Along each side of a small indoor robot's open frame, a top member has to carry the edge of a 4 mm deck and the ends of two cross-beams. It fits between two 15 mm square corner posts whose facing sides are 460 mm apart, and its top is level with theirs. A bracket under each end holds it to the post, with an M3 screw up into it 14 mm from the end. Measured from its middle, the deck's M3 screws come down at 0 and ±215 mm, and the cross-beams, 15 mm square with an M3 thread in each end, butt against its inner side at ±78 mm, at mid-height. Sensors and cable clips must be fixable anywhere along the inner side and moved later. A hand leaning on the deck puts up to 150 N on it at mid-length. Twenty are needed a year.

Fixings that may move call for a slot rather than rows of holes, so this is 15 mm slotted bar in 6063-T6, sawn to 460 mm. It has a slot in every face: the top one takes the deck's screws, the bottom one the brackets', the inner one the sensors and clips. The nuts are wider than the slot's 3.4 mm mouth, so they slide in from the ends, which the posts then close, and the cross-beams' screws bar the inner slot at ±78 mm. Each of its three stretches must therefore get its nuts, with spares for later, before the rail goes in.

The worst load is the 150 N at mid-span. Taken as simply supported, 150 x 460 / 4 = 17,250 N mm over a section modulus of about 375 mm³ gives 46 MPa. The sag is about 1.6 mm. Both are acceptable for a frame member, so a heavier bar isn't needed.

The only machining is two 3.4 mm cross holes at ±78 mm. They run horizontally through the middle of the section, where vertical bending stresses it least, and let an M3 screw pass from outside into each beam's end. A drill jig keeps the pair in step with the opposite rail.

The model, in CadQuery:

```python
"""Upper side rail. z runs along it from its middle, y is up, and the cross holes run along x."""

import cadquery as cq

M3_CLEAR = 3.4
BAR, BAR_CORNER, BAR_CORE_HOLE = 15, 1, 2.5
SLOT_MOUTH, SLOT_LIP, SLOT_W, SLOT_SIDE, SLOT_DEEP = 3.4, 1.2, 5.8, 3.8, 4.7
FRAME_L = 490
SIDE_RAIL_L = FRAME_L - 2 * BAR
BEARER_X = 78

length = SIDE_RAIL_L
holes = (-BEARER_X, BEARER_X)

face = BAR / 2
side = [(SLOT_MOUTH / 2, face), (SLOT_MOUTH / 2, face - SLOT_LIP), (SLOT_W / 2, face - SLOT_LIP), (SLOT_W / 2, face - SLOT_SIDE), (SLOT_MOUTH / 2, face - SLOT_DEEP)]
slot = (
    cq.Workplane("XY", origin=(0, 0, -length / 2))
    .polyline([(-x, y) for x, y in side] + side[::-1])
    .close()
    .extrude(length)
)

bar = (
    cq.Workplane("XY")
    .box(BAR, BAR, length)
    .edges("|Z")
    .fillet(BAR_CORNER)
    .faces(">Z")
    .workplane()
    .hole(BAR_CORE_HOLE)
)
for angle in (0, 90, 180, 270):
    bar = bar.cut(slot.rotate((0, 0, 0), (0, 0, 1), angle))

cross_holes = (
    cq.Workplane("ZY", origin=(BAR / 2, 0, 0))
    .pushPoints([(z, 0) for z in holes])
    .circle(M3_CLEAR / 2)
    .extrude(BAR)
)

result = bar.cut(cross_holes)
```
